We need one wheel pattern for all four corners of a tracked pool cleaner, 240,000 a year. It runs in chlorinated water.

Measure z outward from a plane 0.3 mm inboard of the track's inner edge.
- Axle: fixed HDPE bush, 30 mm diameter at its inner end and narrowing outward by 0.7° a side, between stops at z -0.5 and 26.5.
- Gears in glass-filled PBT, inside the wheel at z 3.5 to 15: 12 teeth at 56 mm from the axle, 20 teeth at 48 mm. Module 2, 20°, shift 0.35. Peak wheel torque 4 N m.
- Track: inner face at radius 74, z 0.3 to 33.6. It has 36 teeth a turn, 3.5 high, 8 wide, outboard of z 19.9. Guide lugs pass inboard of z 2.6.
- Cover: seats at z 34 on arcs of radius 67.35. Four outward clips at x ±46, y ±20 need ledges at z 21.
- A screw head 6.7 across, 60 mm from the axle, must be reachable through the wheel.

Both gear centres give the same ring: 56 = 68 - 12 and 48 = 68 - 20 at module 2, so it has 68 inner teeth. At 4 N m a tooth carries 59 N; over 11.5 mm, with a form factor of 0.4, that is about 6 MPa. Moulded acetal takes this easily and slides well in water on HDPE and PBT.

Gear and track teeth sit side by side. Inboard, a smooth rim at radius 74 carries the band over the ring gear, starting at z 3 to clear the guide lugs. Outboard, a drum of radius 70.1 has 36 ribs that stand in the gaps between the track's teeth. A 3.4 mm web joins both to a 30.3 mm bore, which tapers with the bush.

Four windows in the web let the mould reach the clip ledges without slides. Two 9 mm holes at radius 60 pass the screwdriver.

The part in CadQuery (millimetres):

```python
"""Wheel."""

from math import acos, cos, degrees, hypot, pi, radians, sin, tan
import cadquery as cq

SIDES = (-1, 1)  # the two signs of a mirrored pair
DRAFT = 0.7
WHEEL_R, WHEEL_RIBS = 74, 36
TRACK_RIBS, TRACK_BAND, TRACK_RIB_H, TRACK_TOOTH_H = 65, 4, 5, 3.5
PITCH_R = WHEEL_R + TRACK_BAND / 2  # the band's neutral line
TRACK_PITCH = 2 * pi * PITCH_R / WHEEL_RIBS  # as fitted
RIM_Z = 3
AXLE_X = (TRACK_RIBS - WHEEL_RIBS) * TRACK_PITCH / 4
AXLE_Z = WHEEL_R + TRACK_BAND + TRACK_RIB_H
WHEEL_Y, WHEEL_W = 153, 34
WEB_Z, WEB = 16, 3.4  # the web's inboard face, from z = 0, and its thickness
STUB_END = 179.5
BUSH_D = 30
BUSH_FLANGE = 2.5
PLAY = 0.3
STUB_FOOT = 150
CLIP_X = 46
CLIP_YS = (-20, 20)
CLIP_W = 12
BARB = 0.8
CLIP_CATCH = 13
MODULE = 2
RING_TEETH = 68
BACKLASH = 0.4
SHIFT = 0.35
EAR_XS = (-100, 100)
EAR_Z = 143


def slope(angle):
    return tan(radians(angle))


def peg(at, d, h):
    """A round core pin that narrows upwards."""
    return cq.Solid.makeCone(d / 2, d / 2 - h * slope(DRAFT), h, cq.Vector(*at), cq.Vector(0, 0, 1))


def turned(corners):
    """A solid of revolution about z through corners (r, z)."""
    return cq.Workplane("XZ").polyline(corners).close().revolve(360, (0, 0, 0), (0, 1, 0))


def polar(r, angle):
    return r * cos(radians(angle)), r * sin(radians(angle))


def spun(shape, count, start=0):
    return cq.Workplane("XY").polarArray(0, start, 360, count).eachpoint(lambda loc: shape.moved(loc))


def gear(z, teeth, root, tip, lean, backlash=0):
    """An involute outline of 20 degrees at height z, with a tooth on +x. root and tip: in modules from the shifted pitch circle. It is grown all round by lean."""
    pitch = MODULE * teeth / 2
    base, (root, tip) = pitch * cos(radians(20)), (pitch + MODULE * (SHIFT + h) + lean for h in (root, tip))

    def involute(r):
        a = acos(base / r)
        return tan(a) - a

    def half(r):
        return degrees((pi / 2 + 2 * SHIFT * slope(20)) / teeth + (lean + backlash / 2) / base + involute(pitch) - involute(r))

    flank = [(r, half(r)) for r in (root + (tip - root) * f for f in (0, 0.4, 1))]
    edges = []
    for k in range(teeth):
        turn = 360 * k / teeth
        rise = [cq.Vector(*polar(r, turn - a), z) for r, a in flank]
        fall = [cq.Vector(*polar(r, turn + a), z) for r, a in reversed(flank)]
        following = cq.Vector(*polar(root, turn + 360 / teeth - half(root)), z)
        edges += [
            cq.Edge.makeThreePointArc(*rise),
            cq.Edge.makeLine(rise[-1], fall[0]),
            cq.Edge.makeThreePointArc(*fall),
            cq.Edge.makeLine(fall[-1], following),
        ]
    return cq.Wire.assembleEdges(edges)


DRUM_R = WHEEL_R - TRACK_TOOTH_H - 0.4
DRUM_BORE_R = DRUM_R - 2.5

face, drum = WEB_Z + WEB, DRUM_R
hub0, hub1 = STUB_FOOT + BUSH_FLANGE + PLAY - WHEEL_Y, STUB_END - PLAY - WHEEL_Y
lean, bore = slope(DRAFT), (BUSH_D + PLAY) / 2
catch, x, edge = WHEEL_W - CLIP_CATCH, CLIP_X + BARB + 0.4, WHEEL_R - (face - RIM_Z) * lean

walls = (
    cq.Workplane("XY", origin=(0, 0, face - 0.5))
    .pushPoints([(s * (x + 1.1), 0) for s in SIDES])
    .rect(2.2, 2 * (drum**2 - (x + 2.2) ** 2) ** 0.5 - 2.5)
    .extrude(WHEEL_W - face - 1.5, taper=0.55)
)
catches = [
    cq.Workplane("XZ")
    .polyline([(s * (CLIP_X + 0.1), catch), (s * (x + 1), catch), (s * (x + 1), catch + 4.5), (s * (CLIP_X + 0.1), catch + 1)])
    .close()
    .extrude(CLIP_W / 2, both=True)
    .translate((0, y, 0))
    for s in SIDES
    for y in CLIP_YS
]  # for the cover's clips, each over a window
windows = (
    cq.Workplane("XY", origin=(0, 0, WEB_Z - 1))
    .pushPoints([(s * (CLIP_X - 4 + x) / 2, y) for s in SIDES for y in CLIP_YS])
    .rect(x - CLIP_X + 4, CLIP_W + 1)
    .extrude(face + 0.01 - (WEB_Z - 1))
)
spokes = (
    cq.Workplane("XY", origin=(0, 0, face - 0.5))
    .polarArray((bore + drum) / 2, 0, 360, 6)
    .rect(drum - bore - 3, 1.8)
    .extrude(6, taper=DRAFT)
)


def rib(thin):
    return [(drum - 1, -2 + thin), (WHEEL_R - thin, -1.5 + thin), (WHEEL_R - thin, 1.5 - thin), (drum - 1, 2 - thin)]


ribs = (
    cq.Workplane("XY", origin=(0, 0, face - 0.5))
    .polyline(rib(0.05))
    .close()
    .workplane(offset=WHEEL_W - face + 0.5)
    .polyline(rib(0.25))
    .close()
    .loft(ruled=True)
)
ring = cq.Solid.makeLoft([gear(z, RING_TEETH, -1, 1.25, (WEB_Z - z) * lean, BACKLASH) for z in (RIM_Z - 0.5, WEB_Z)], True)
ring = cq.Workplane(obj=ring).cut(cq.Workplane("XY", origin=(0, 0, -2)).circle(50).extrude(20))

part = turned([(0, RIM_Z), (edge - 0.5, RIM_Z), (edge, RIM_Z + 0.5), (WHEEL_R, face), (drum, face), (drum - 0.2, WHEEL_W),
               (DRUM_BORE_R + 0.4, WHEEL_W), (DRUM_BORE_R, WHEEL_W - 0.6), (DRUM_BORE_R - 0.2, face), (bore + 2.7, face), (bore + 2.2, hub1), (0, hub1)])
part = part.union(walls).union(spokes)
for c in catches:
    part = part.union(c)
part = (
    part.cut(turned([(bore + 2.2, RIM_Z - 1), (bore + 2.7, WEB_Z), (60, WEB_Z), (60, RIM_Z - 1)]))
    .union(turned([(0, hub0), (bore + 2.1, hub0), (bore + 2.2, RIM_Z), (0, RIM_Z)]))
    .cut(windows)
    .cut(cq.Workplane(obj=peg((0, 0, hub0), 2 * bore, hub1 - hub0 + 1)))
    .cut(spun(peg((32, 0, WEB_Z - 1), 11, WEB + 2), 6, 30))
    .cut(spun(peg((hypot(EAR_XS[1] - AXLE_X, EAR_Z - AXLE_Z), 0, WEB_Z - 1), 9, WEB + 2), 2, 90))  # for the shell's screws and their driver
    .union(spun(ribs.val(), WHEEL_RIBS, 180 / WHEEL_RIBS))  # between the track's teeth
    .cut(ring)
)

result = part
```
